- Carries a belt tensioner's pulley bearing off centre and swings 70 degrees clockwise from its free stop.
- Datum: pivot axis; engine face z = 0; bearing axis at x = 3.5.
- Bearing: 30 mm bore, z = 29 to 42. Steel bush: 20 mm outside, z = 26.7 to 41.7. Belt load 1,500 N.
- Front face z = 42, on a thrust washer.
- Fixed tube inside: 20.5 mm to z = 21.5, 18.935 mm from z = 23.5.
- Spring: 35.5 mm mean, 2.8 mm wire, top at z = 24.15; upper leg along +x, 2.6 Nm.
- Damper: floor z = 6.2 (0.4 mm play), sleeve bore 26.5 mm, outer wall 42.2 mm to z = 13.
- Fixed stop tab: 14 mm wide, 25 to 27 mm out, top z = 14.5. At the free stop it points 112 degrees anticlockwise of +x, offset 2.5 mm clockwise.
- Pointer: 45.5 degrees anticlockwise of +x, visible past a 60 mm pulley.
- To 120 °C; light; 300,000 a year.

So many features on one light piece call for die casting, here in A380, with only the fits and faces machined.

The critical place is between bush and bearing: 15.0 - 3.5 - 10.0 = 1.5 mm of wall, and 1.1 mm at the lead-ins in front. The bush's seat is bored to 19.965 mm. Aluminium gains about 0.023 mm on steel at 120 °C, so the 0.035 mm grip survives. A lip behind the bush keeps it from creeping.

The hub is 26 mm outside and ends at z = 6.6, for the 0.4 mm play. Its bore starts at 22.8 mm and clears the tube. The skirt, 43.8 mm inside, covers the spring and overlaps the damper's wall by 2 mm.

Two lugs reach 27.5 mm, just past the stop tab, and are set 70 degrees of swing apart. The pointer reaches about 39 mm; the pulley's rim reaches at most 33.5 mm. A slot, flared where the wire bends, takes the spring's leg. Pockets core the seat's thick side to even the walls.

CAD program (CadQuery, mm):

```python
"""Arm, with z = 0 at the skirt's rim, 11 mm in front of the engine's face."""

import math
import cadquery as cq

LEVER, ARM_ANGLE = 3.5, 140  # pivot to pulley
FORK_ANGLE = 162
POINTER_ANGLE = 185.5
TRAVEL = 70  # swing from stop to stop: the pulley takes up 2.2 and gives 1.8 from its nominal position, 38 degrees from the free stop
DRAFT, CORE_DRAFT, CAST_EDGE = 1.5, 2.5, 0.5
STOCK = 0.3  # least machining stock on the castings
LEAD_ANGLE = 20
ARM_EDGE = 0.2
BEARING_BORE = 30
BEARING_W = 13
BEARING_Z = 29  # from the engine's face
TOOL_R = 0.4  # inside corners that the lathe leaves
BUSH_D = 20
BUSH_GRIP = 0.035  # press fit in a P7 seat; the aluminium arm gains 0.023 on the steel bush at 120 C
ARM_TOP = BEARING_Z + BEARING_W
END_PLAY = 0.4  # behind the hub, with room for heat and for the fixed tube to shorten when it is clamped; the spring holds the arm forward
FOOT_T = 3
PLATE_T = 2
STOP_W = 14
STOP_X = -2.5
PLATE_TOP = FOOT_T + PLATE_T
ANCHOR_ANGLE, STOP_ANGLE = FORK_ANGLE - 90, FORK_ANGLE + 90
DAMPER_WALL = 1.2
WIRE, COIL_D, COIL_PITCH, LEG_BEND_R, LEG_L = 2.8, 35.5, 3.2, 5.6, 5.6  # as fitted
REST_W = 2  # a rest opposite each leg seats the end coils square
LEG_ANGLE = math.degrees(math.asin(LEG_BEND_R / (COIL_D / 2 + LEG_BEND_R)))  # from a leg to the coil's end
LEG_ROOT = LEG_BEND_R / math.tan(math.radians(LEG_ANGLE))
LEG_TIP = LEG_ROOT + LEG_L
WRAP = 5 * 360 + ANCHOR_ANGLE - ARM_ANGLE  # from leg to leg
TURNS = (WRAP - 2 * LEG_ANGLE) / 360
SPRING_Z, SPRING_RISE = PLATE_TOP + DAMPER_WALL + WIRE / 2, TURNS * COIL_PITCH
REST_H = (180 - LEG_ANGLE) / 360 * COIL_PITCH
ARM_Z = 11
SKIRT_D, SKIRT_BORE, SKIRT_H = 47.6, 43.8, 15.5
ROOF = SPRING_Z + SPRING_RISE + WIRE / 2 - ARM_Z
HUB_D, HUB_BORE, HUB_END = 26, 22.8, PLATE_TOP + DAMPER_WALL + END_PLAY - ARM_Z
SEAT_D, SHOULDER_D = BEARING_BORE + 0.012, 35  # m5, with 1.5 of wall at least round the bush
SHOULDER, ARM_H = BEARING_Z - ARM_Z, ARM_TOP - ARM_Z
BORE_DEPTH = 15.6
LIP_D = 19.4
LIP_W = 1.5
BORE_D, BORE_END = BUSH_D - BUSH_GRIP, ARM_H - BORE_DEPTH - LIP_W
POINTER_TIP, POINTER_W, POINTER_T, POINTER_POINT = 39.6, 11, 3, 84
LUG_TIP, LUG_W = 27.5, 5.5
BOSS_TIP, BOSS_W = 26.5, 9.5  # round the spring's slot
SLOT_PLAY, SLOT_FLARE = 0.5, 1.6
RIB_W, RIB_H = 5, 4.5  # centres the spring's top coil
GATE_TIP, GATE_W = 24.3, 10  # pad where the gate is ground off
POCKET_AT, POCKET_W, POCKET_ARC, POCKET_DEPTH = 14.2, 4, 50, 11.5
VAULT_AT, VAULT_W, VAULT_ARC, VAULT_TOP = 16.2, 3.6, 100, 16  # cored under the shoulder


def slope(height, angle):
    return height * math.tan(math.radians(angle))


def turn(body, angle):
    return body.rotate((0, 0, 0), (0, 0, 1), angle)


def cone(bottom, top, height, x=0, z=0):
    return cq.Workplane(obj=cq.Solid.makeCone(bottom, top, height, cq.Vector(x, 0, z)))


def tongue(length, width, radius):
    """A rounded rectangle that reaches out along x from the pivot."""
    return cq.Sketch().push([(length / 2, 0)]).rect(length, width).reset().vertices().fillet(radius)


def drafted(sketch, start, end):
    """A prism that narrows by the draft angle from one height to the other, where its edge is rounded."""
    prism = cq.Workplane("XY", origin=(0, 0, start)).placeSketch(sketch).extrude(end - start, taper=DRAFT)
    return prism.faces(">Z" if end > start else "<Z").edges().fillet(CAST_EDGE)


def arc_core(radius, width, arc, start, end, angle):
    """A drafted slot along an arc about the pivot, with round ends."""
    wide = width / 2
    narrow = wide - slope(abs(end - start), angle)
    middle = (
        cq.Workplane("XZ")
        .polyline([(radius - wide, start), (radius + wide, start), (radius + narrow, end), (radius - narrow, end)])
        .close()
        .revolve(arc, (0, 0), (0, 1))
    )
    cap = (
        cq.Workplane("XZ")
        .polyline([(radius, start), (radius + wide, start), (radius + narrow, end), (radius, end)])
        .close()
        .revolve(180, (radius, 0), (radius, 1))
    )
    cap = turn(cap, arc / 2)
    core = turn(middle, -arc / 2).union(cap).union(cap.mirror("XZ"))
    return core.faces(">Z" if end > start else "<Z").edges().fillet(CAST_EDGE)


def arm_casting():
    top = ARM_H + STOCK
    seat_h, bore_h = top - SHOULDER, top - BORE_END
    point = POINTER_TIP - POINTER_W / 2 / slope(1, POINTER_POINT / 2)
    stop, beside = STOP_ANGLE - ARM_ANGLE, (STOP_W + LUG_W) / 2
    skirt = cone(SKIRT_D / 2, SKIRT_D / 2 - slope(SKIRT_H, DRAFT), SKIRT_H).faces(">Z").edges().fillet(CAST_EDGE)
    lug = drafted(tongue(LUG_TIP, LUG_W, 1), 0, POINTER_T)
    boss = drafted(tongue(BOSS_TIP, BOSS_W, 1.5), 0, SKIRT_H)
    gate = turn(drafted(tongue(GATE_TIP, GATE_W, 1), 0, POINTER_T), -90)
    rib = turn(drafted(tongue((COIL_D - WIRE) / 2 + slope(WIRE / 2, DRAFT), RIB_W, 2), ROOF + 1, ROOF - RIB_H), 90)
    rest = turn(drafted(tongue(SKIRT_BORE / 2 + 0.5, REST_W, 0.8), ROOF + 1, ROOF - REST_H), 180)
    pointer = (
        cq.Sketch()
        .polygon([(0, -POINTER_W / 2), (point, -POINTER_W / 2), (POINTER_TIP, 0), (point, POINTER_W / 2),
                  (0, POINTER_W / 2), (0, -POINTER_W / 2)])
        .vertices()
        .fillet(1)
    )

    # skirt with its pads, pointer and stop lugs
    arm = skirt.union(boss).union(gate)
    arm = arm.union(turn(drafted(pointer, 0, POINTER_T), POINTER_ANGLE - ARM_ANGLE))
    arm = arm.union(turn(lug.translate((0, STOP_X - beside, 0)), stop))
    arm = arm.union(turn(lug.translate((0, STOP_X + beside, 0)), stop + TRAVEL))

    # shoulder and bearing seat
    arm = arm.union(cone(SHOULDER_D / 2, SHOULDER_D / 2 - 0.2, SHOULDER + STOCK - SKIRT_H, LEVER, SKIRT_H))
    arm = (
        arm.edges("%CIRCLE")
        .filter(lambda e: abs(e.radius() - SHOULDER_D / 2) < 0.01)
        .fillet(1)
    )
    arm = arm.union(cone(SEAT_D / 2 + STOCK + slope(seat_h, DRAFT), SEAT_D / 2 + STOCK, seat_h, LEVER, SHOULDER))

    # spring pocket and hub
    arm = arm.cut(cone(SKIRT_BORE / 2, SKIRT_BORE / 2 - slope(ROOF, CORE_DRAFT), ROOF))
    arm = arm.union(cone(HUB_D / 2, HUB_D / 2 + slope(ROOF - HUB_END, CORE_DRAFT), ROOF - HUB_END, z=HUB_END))
    arm = arm.edges().filter(lambda e: abs(e.Center().z - ROOF) < 0.01).fillet(1)
    arm = arm.union(rib).union(rest)

    # slot for the leg, flared where the wire bends
    half = WIRE / 2 + slope(ROOF - WIRE / 2, DRAFT)
    slot = (
        cq.Workplane("XY")
        .polyline([(COIL_D / 2, -half - SLOT_PLAY), (LEG_TIP, -half - SLOT_PLAY), (LEG_TIP, half),
                   (LEG_ROOT - 0.5, half), (COIL_D / 2, half + SLOT_FLARE)])
        .close()
        .extrude(ROOF, taper=DRAFT)
    )
    arm = arm.cut(slot)

    # bore and the seat's thick side, each cored from both ends
    arm = arm.cut(cone(HUB_BORE / 2, HUB_BORE / 2 - slope(BORE_END - HUB_END, CORE_DRAFT), BORE_END - HUB_END, z=HUB_END))
    arm = arm.cut(cone(BORE_D / 2 - STOCK - slope(bore_h, DRAFT), BORE_D / 2 - STOCK, bore_h, z=BORE_END))
    arm = arm.cut(arc_core(POCKET_AT, POCKET_W, POCKET_ARC, top, top - POCKET_DEPTH, CORE_DRAFT))
    return arm.cut(arc_core(VAULT_AT, VAULT_W, VAULT_ARC, ROOF - 1, VAULT_TOP, 2 * CORE_DRAFT))


seat, bore, lip, floor = SEAT_D / 2, BORE_D / 2, LIP_D / 2, ARM_H - BORE_DEPTH
lead = ARM_EDGE / slope(1, LEAD_ANGLE)
faced = cq.Workplane("XY", origin=(0, 0, ARM_H)).circle(SHOULDER_D).extrude(2 * STOCK)
turned = (
    cq.Workplane("XZ", origin=(LEVER, 0, 0))
    .moveTo(SHOULDER_D, SHOULDER)
    .lineTo(SHOULDER_D, ARM_H)
    .lineTo(seat - ARM_EDGE, ARM_H)
    .lineTo(seat, ARM_H - lead)
    .lineTo(seat, SHOULDER + TOOL_R)
    .tangentArcPoint((TOOL_R, -TOOL_R))
    .close()
    .revolve(360, (0, 0), (0, 1))
)
bored = (
    cq.Workplane("XZ")
    .moveTo(0, HUB_END)
    .lineTo(lip, HUB_END)
    .lineTo(lip, floor)
    .lineTo(bore - TOOL_R / 2, floor)
    .tangentArcPoint((TOOL_R / 2, TOOL_R / 2))
    .lineTo(bore, ARM_H - lead)
    .lineTo(bore + ARM_EDGE, ARM_H)
    .lineTo(0, ARM_H)
    .close()
    .revolve(360, (0, 0), (0, 1))
)

result = arm_casting().cut(faced).cut(turned).cut(bored)
```
